A 199 x 41 mm robot tub with a lithium pack inside needs a cover, 200 a year, that takes blows from other 150 g robots. With the datum on the joint plane above mid-axle (x across, y rearward), two gearmotors and a servo on soft pads rise 2.6 mm and must be held down there; the pack, x 10 to 54, rises 0.3 mm and needs 1.8 mm more to swell; an 8 mm trunnion, x 6 to 8, turns about y −5.5, 3.5 mm below the plane, with a 10.5 mm wide arm beside it that swings upright. A switch lever slides 3.2 mm about (−78.7, −9.5), a charger's 10 x 6 mm socket comes down at (76.8, −9.6), a lamp shines at (−56, −15), M2 screws stand at (0, 9.5), (±66.5, 6.8), (±92.6, 10.2), (±66.5, −25.1) and (±96.6, −19.3), and the front edge, y −28.5, must also hold down two forks, grooved from x ±27 to ±60. A board's edge at (−53.9, −21.2), a receiver at (−42, −11.2), a battery connector at (37.5, 2.9) and the block round the charging plug, whose tops lie 8.6, 0.6, 6.6 and 1.4 mm below the plane, must not rise. A guard on the tub before the servo's front ear, x −17.35 to −14.65, stands 2.4 mm up into the front edge.

As the pack's armour the lid must not shatter, so it is tough sintered nylon 12. It is 3.8 mm thick at the rim and hollowed to a 1.2 mm skin, whose underside is exactly where motors and servo press. Over the pack the skin is 1.7 mm, and the 1.8 mm for swelling remains.

Two tongues on the front edge, 1.2 mm long, hook into the forks' grooves. They hold that edge down between the screws, and the edge keeps the forks from rising. The lid is hooked in tilted, so its pockets have extra room in front of whatever stands up into them.

A 12 mm notch clears the arm, and a round-roofed groove closes the trunnion's bearing. The switch window is 10 x 7.5 mm and the charging window 14 x 9 mm, each with a 1.4 mm collar. The lamp hole is a tube that narrows toward the light. Nine 2.4 mm holes pass the screws. Three posts and a pad end 0.2 mm above the board, the receiver, the battery connector and the charging block. The slot for the servo's front ear runs out through the front edge, to take the guard.

The part in CadQuery (millimetres):

```python
"""Lid. x and y are the brief's; z = 0 lies 9.4 mm below the joint plane, which is at DECK."""

import math
import cadquery as cq

FIT = 0.2  # play of one printed piece in another, a side
THINNEST = 0.8  # of a sintered wall
FLOOR = -1.2
DECK = 9.4  # top of chassis and guards, underside of the lid
CEILING = 12  # roof of the lid's pockets
LID_TOP = 13.2
AXLE_Z = 7
WALL, RIB_T = 1.4, 1.2  # outer and inner walls
FRONT = -28.5
REAR = 10
END_X = 95
REAR_CROWN = [(0, 12.6), (4, 12.1), (9, 10.7), (17, 9.4), (25, 11.6)]
REAR_PEAKS = [25, 40, 55.5]
PEAK_Y, VALLEY_Y = 11.6, 9.5
REAR_FLAT = (62, 82)
REAR_EAR = [(87, 10.5), (90.5, 12), (92.7, 12.9), (END_X, 10.6)]
END_WAIST = [(END_X, -9.5), (95.9, -13), (98.4, -16.3)]
FRONT_EAR = [(99.3, -18.8), (98.2, -21.9), (93.3, -26), (85.5, FRONT)]
LID_SCREWS = [(0, 9.5)] + [(s * x, y) for s in (-1, 1) for x, y in ((66.5, 6.8), (92.6, 10.2), (66.5, -25.1), (96.6, -19.3))]
NOTCH_W, NOTCH_END = 12, 0.2
SWITCH_WINDOW = (10, 7.5, 2)  # length, width, corner
CHARGE_WINDOW = (14, 9, 1.5)
WINDOW_Y = -9.2
SWITCH_X, CHARGE_X = -78.7, 76.8
LAMP_AT, LAMP_HOLE, LAMP_THROAT = (-56, -15), (5, 7.6), (3.6, 5.4)
LID_RAIL = 2.4  # the lid's front rim
TONGUE_X, TONGUE_L, TONGUE_T = (27, 60), 1.2, 0.6  # hooks the lid's front edge into each fork
SWING_ROOM = 0.4  # in front of what stands up into the lid
DOVE_DEPTH = 4
PIVOT_Y, PIVOT_Z = -5.5, 5.9
TRUNNION_D, TRUNNION_X = 8, 8  # the arm's second bearing, opposite the servo
MOTOR_X = 93.6  # the gearbox's face
MOTOR_W = 12
GEARBOX_L = 9
CAN_L = 15
END_CAP = 2
MOTOR_FIT = 0.15  # a side; the can is made up to 0.2 over size
SERVO_X = -17.25  # underside of the ears
SERVO_L, SERVO_AXIS = 22.8, 6.1
SERVO_DOWN = 15.9
EARS_L = 32.3
EARS_T = 2.5
SERVO_LEAD = 4  # from the case's bottom
CLEAR_D = 2.4
BOSS_D = 5
BAY_FRONT = FRONT + DOVE_DEPTH + FIT + RIB_T  # behind the dovetails
SEAT_WALL_X = TRUNNION_X + 1  # outer face of the wall that carries the trunnion
BATTERY, BATTERY_PLAY = (44, 20, 10.7), 0.6
BATTERY_X = SEAT_WALL_X + BATTERY_PLAY + BATTERY[0] / 2
BATTERY_Y = BAY_FRONT + BATTERY_PLAY + BATTERY[1] / 2
BATTERY_ROOF = 11.5
BOARD = (28, 29, 0.8)
BOARD_AT = (-49, -8.2, 0)
BOARD_POST = (-4.9, -13)
POST = (2.4, 4.2)  # across tip and root
LAMP_TUBE_Z = 9
BLOCK_REAR = -MOTOR_W / 2 - MOTOR_FIT
CHARGE_TOP = 8  # leaves the plug free for the charger's socket
RCY_SOCKET = (17, 6.8, 4)
RCY_X = 29  # the socket's wire end
RECEIVER_AT = (12.2, -3)  # its row of pins on the board
RECEIVER, RECEIVER_LIFT, RECEIVER_CHIPS = (22, 13, 1), 5.5, (11, 8, 1.5)  # it stands over the driver
RECEIVER_Y = 5.2  # its middle from its pins


def span(x0, x1, y0, y1, z0, z1):
    """A block between these faces."""
    corner = (min(x0, x1), min(y0, y1), min(z0, z1))
    return cq.Workplane(origin=corner).box(abs(x1 - x0), abs(y1 - y0), abs(z1 - z0), centered=False)


def body_plan():
    """Outline of chassis and lid: scalloped rear, waisted ends, an ear for each corner screw."""
    half = cq.Workplane(origin=(0, 0, DECK)).spline(REAR_CROWN, tangents=[(1, 0), (1, 0.55)])
    for a, b in zip(REAR_PEAKS, REAR_PEAKS[1:]):
        half = half.threePointArc(((a + b) / 2, VALLEY_Y), (b, PEAK_Y))
    run, drop = REAR_FLAT[0] - REAR_PEAKS[-1], PEAK_Y - REAR
    half = (
        half.radiusArc((REAR_FLAT[0], REAR), -(run ** 2 + drop ** 2) / (2 * drop))  # runs out level into the flat
        .lineTo(REAR_FLAT[1], REAR)
        .spline([(REAR_FLAT[1], REAR), *REAR_EAR], tangents=[(1, 0), (0, -1)])
        .lineTo(*END_WAIST[0])
        .spline([*END_WAIST, FRONT_EAR[0]], tangents=[(0, -1), (0, -1)])
        .spline(FRONT_EAR, tangents=[(0, -1), (-1, -0.12)])
        .lineTo(0, FRONT)
        .wire()
        .val()
    )
    outline = cq.Wire.combine([half, half.mirror("YZ")])[0]
    return cq.Face.makeFromWires(outline).clean().outerWire()


def tongue():
    """The lid's right tongue; the bevel on top hooks under the fork."""
    tip, sole = FRONT - TONGUE_L, DECK + FIT
    return (
        cq.Workplane("YZ", origin=(TONGUE_X[0], 0, 0))
        .polyline([(FRONT, sole), (FRONT, sole + TONGUE_T + TONGUE_L), (tip, sole + TONGUE_T), (tip, sole)])
        .close()
        .extrude(TONGUE_X[1] - TONGUE_X[0])
    )


SERVO_FRONT, SERVO_REAR = PIVOT_Y + SERVO_AXIS - SERVO_L, PIVOT_Y + SERVO_AXIS
SERVO_MIDDLE = (SERVO_FRONT + SERVO_REAR) / 2
SERVO_END = SERVO_X - SERVO_DOWN - FIT
LEAD_X = SERVO_X - SERVO_DOWN + SERVO_LEAD
CHANNEL_FRONT = SERVO_REAR + FIT + RIB_T
GEARBOX_END, CAN_END = MOTOR_X - GEARBOX_L, MOTOR_X - GEARBOX_L - CAN_L
BATTERY_END, BATTERY_REAR = BATTERY_X + BATTERY[0] / 2, BATTERY_Y + BATTERY[1] / 2
RCY_Y = BATTERY_REAR + BATTERY_PLAY + RIB_T + FIT + RCY_SOCKET[1] / 2
BOARD_TOP = BOARD_AT[2] + BOARD[2]


def window(x, size, wall, z0, z1):
    """A block with rounded corners that fills a window, or with wall its collar."""
    length, width, corner = size
    return (
        cq.Workplane(origin=(x, WINDOW_Y, z0))
        .rect(length + 2 * wall, width + 2 * wall)
        .extrude(z1 - z0)
        .edges("|Z")
        .fillet(corner + wall)
    )


def bays(plan):
    """The room inside the walls that chassis and lid share."""
    height = CEILING - DECK
    rooms = cq.Workplane().newObject(plan.offset2D(-WALL, "arc")).toPending().extrude(height)
    rooms = rooms.cut(cq.Workplane(origin=(0, 0, DECK)).pushPoints(LID_SCREWS).circle(BOSS_D / 2).extrude(height))
    walls = [(-NOTCH_W / 2 - RIB_T, SEAT_WALL_X, FRONT, CHANNEL_FRONT), (SERVO_END - RIB_T, 0, SERVO_FRONT, CHANNEL_FRONT)]  # round the arm and the servo
    for s in (-1, 1):  # round each gearbox and on to the corner's boss, and across each motor's end cap
        walls += [
            (s * (GEARBOX_END - MOTOR_FIT - RIB_T), s * END_X, BLOCK_REAR - RIB_T - SWING_ROOM, -BLOCK_REAR + RIB_T),
            (s * (END_X - BOSS_D), s * END_X, 0, REAR),
            (s * CAN_END, s * (CAN_END + END_CAP), BLOCK_REAR, REAR),
        ]
    for wall in walls:
        rooms = rooms.cut(span(*wall, DECK, CEILING))
    return rooms


def servo_room(ahead=0):
    """The servo's pocket, with a slot for each ear and a way out for its lead; ahead: more room in front."""
    return (
        span(SERVO_END, -NOTCH_W / 2, SERVO_FRONT - FIT - ahead, SERVO_REAR + FIT, DECK, CEILING)
        .union(span(SERVO_X - FIT, SERVO_X + EARS_T + FIT, SERVO_MIDDLE - EARS_L / 2 - FIT - ahead, SERVO_MIDDLE + EARS_L / 2 + FIT, DECK, CEILING))
        .union(span(LEAD_X - SERVO_LEAD / 2, LEAD_X + SERVO_LEAD / 2, SERVO_REAR, CHANNEL_FRONT, DECK, CEILING))
    )


def motor_rooms(ahead=0):
    """Room over both motors: round at the can and square at the gearbox; ahead: more room in front."""
    return (
        cq.Workplane("YZ", origin=(CAN_END, 0, 0))
        .center(0, AXLE_Z)
        .circle(MOTOR_W / 2 + MOTOR_FIT)
        .extrude(CAN_L)
        .intersect(span(CAN_END - 1, GEARBOX_END + 1, -MOTOR_W, MOTOR_W, DECK, CEILING))
        .union(span(GEARBOX_END - MOTOR_FIT, MOTOR_X + MOTOR_FIT, BLOCK_REAR - ahead, -BLOCK_REAR, DECK, CEILING))
        .mirror("YZ", union=True)
    )


def trunnion_seat():
    """Open upward in the chassis, and closed by the lid."""
    return cq.Workplane("YZ").center(PIVOT_Y, PIVOT_Z).circle(TRUNNION_D / 2 + FIT).extrude(TRUNNION_X + FIT)


chips = (BOARD_AT[0] + RECEIVER_AT[0] - RECEIVER_Y, BOARD_AT[1] + RECEIVER_AT[1], BOARD_TOP + RECEIVER_LIFT + RECEIVER[2] + RECEIVER_CHIPS[2])
edge = (BOARD_AT[0] + BOARD_POST[0], BOARD_AT[1] + BOARD_POST[1], BOARD_TOP)
plan = body_plan()
lid = cq.Workplane().newObject([plan]).toPending().extrude(LID_TOP - DECK)

# hollows
hollows = bays(plan).cut(span(-END_X, END_X, FRONT, FRONT + LID_RAIL, DECK, CEILING))
for x, size in ((SWITCH_X, SWITCH_WINDOW), (CHARGE_X, CHARGE_WINDOW)):  # a collar round each window
    hollows = hollows.cut(window(x, size, WALL, DECK, CEILING))
lid = lid.cut(hollows)

lid = lid.union(span(SEAT_WALL_X, BATTERY_END + BATTERY_PLAY, FRONT + LID_RAIL, BATTERY_REAR + BATTERY_PLAY, BATTERY_ROOF, CEILING))  # thicker over the battery
lid = lid.union(
    span(CHARGE_X - CHARGE_WINDOW[0] / 2 + CHARGE_WINDOW[2], CHARGE_X + CHARGE_WINDOW[0] / 2 + WALL,
         WINDOW_Y - CHARGE_WINDOW[1] / 2 - WALL, BLOCK_REAR - SWING_ROOM, CHARGE_TOP + FIT, CEILING)
)  # pad over the charge block
lid = lid.cut(servo_room(WALL)).cut(motor_rooms(SWING_ROOM)).cut(trunnion_seat())

for s, (_, width, _) in ((-1, SWITCH_WINDOW), (1, CHARGE_WINDOW)):  # each collar ends over the motor's can before it runs to a feather edge
    top = AXLE_Z + math.sqrt(BLOCK_REAR ** 2 - (WINDOW_Y + width / 2 + THINNEST) ** 2)
    lid = lid.cut(span(s * (CAN_END - WALL), s * GEARBOX_END, BLOCK_REAR, 0, DECK, top))

for x, y, z in (edge, chips, (RCY_X + RCY_SOCKET[0] / 2, RCY_Y, FLOOR + RCY_SOCKET[2])):  # posts over board, receiver and battery connector
    post = cq.Solid.makeCone(POST[0] / 2, POST[1] / 2, CEILING - z - FIT, cq.Vector(x, y, z + FIT), cq.Vector(0, 0, 1))
    lid = lid.union(cq.Workplane(obj=post))

# light tube
lamp = cq.Workplane(origin=(*LAMP_AT, LAMP_TUBE_Z))
lid = lid.union(lamp.ellipse(LAMP_HOLE[0] / 2 + RIB_T, LAMP_HOLE[1] / 2 + RIB_T).extrude(CEILING - LAMP_TUBE_Z))
# it narrows toward the light
lid = lid.cut(
    cq.Workplane(origin=(*LAMP_AT, LAMP_TUBE_Z))
    .ellipse(LAMP_THROAT[0] / 2, LAMP_THROAT[1] / 2)
    .workplane(offset=LID_TOP - LAMP_TUBE_Z)
    .ellipse(LAMP_HOLE[0] / 2, LAMP_HOLE[1] / 2)
    .loft()
)

# arm notch and the two windows
lid = (
    lid.cut(span(-NOTCH_W / 2, NOTCH_W / 2, NOTCH_END + 2 * FRONT, NOTCH_END, 0, LID_TOP))
    .cut(window(SWITCH_X, SWITCH_WINDOW, 0, 0, LID_TOP))
    .cut(window(CHARGE_X, CHARGE_WINDOW, 0, 0, LID_TOP))
)
lid = lid.faces(">Z").edges().chamfer(0.3)
lid = lid.union(tongue()).union(tongue().mirror("YZ"))
lid = lid.cut(cq.Workplane(origin=(0, 0, DECK)).pushPoints(LID_SCREWS).circle(CLEAR_D / 2).extrude(LID_TOP - DECK))

result = lid
```
